- The part narrows the open gap round a servo motor's output shaft, so that chips and splashes do not reach the front bearing directly.
- It turns with the shaft, up to 6000 rpm, and carries no outside load.
- Datum: the bearing's front face, measured forward along the shaft.
- Shaft: Ø15.008 from 0 to 3.2 mm, then tapering to Ø14.
- Bearing: inner ring Ø21.4 outside; only this ring turns.
- Fixed opening in the flange: Ø20.5 from 2.2 to 3.2 mm, then a recess of Ø25.5.
- Exposed to moisture and coolant mist. No drag is allowed.
- Quantity: 30,000 a year.

A plain ring does this job. It is turned from stainless 303 tube, which needs no coating where the shaft opening leaves it exposed, and tube wastes less than bar.

The outside is 19.4 mm. In the 20.5 mm opening that leaves 0.55 mm all round, enough never to touch, and it stays inside the 21.4 mm of the bearing's turning ring, so it cannot rub on the seal.

The length of 3.2 mm reaches from the bearing to the front edge of the opening, so the narrow gap runs the opening's full 1 mm. It also uses all of the shaft's full diameter and ends where the taper begins.

The bore is 15.04, which leaves 0.03 mm for adhesive. With no load on the ring, a bond is enough, and no press force goes near the bearing. The front outer edge is broken by 0.2 and the rear edge of the bore by 0.3.

The part in CadQuery (millimetres):

```python
"""Shaft collar.

z = 0 is its front end and z runs to the rear, so the bearing's front face, the brief's datum, lies at z = 3.2.
Z_... is a distance behind the flange's mounting face.
"""

import cadquery as cq

SPIGOT_H = 3
EDGE_BREAK = 0.3
MOUTH_DEPTH = 2
COLLAR_D = 19.4
COLLAR_BORE = 15.04  # bonded on
Z_COLLAR = MOUTH_DEPTH - SPIGOT_H
SHIM = (25, 35, 0.5)
WAVE_HIGH = 1.7
Z_FRONT_BEARING = SHIM[2] + WAVE_HIGH


def half_section(*points):
    """(radius, z) corners of a turned shape."""
    return cq.Workplane("XZ").polyline(points).close()


bore, long = COLLAR_BORE / 2, Z_FRONT_BEARING - Z_COLLAR
collar = half_section(
    (bore, 0),
    (COLLAR_D / 2 - 0.2, 0),
    (COLLAR_D / 2, 0.2),
    (COLLAR_D / 2, long),
    (bore + EDGE_BREAK, long),
    (bore, long - EDGE_BREAK),
).revolve(360, (0, 0, 0), (0, 1, 0))

result = collar
```
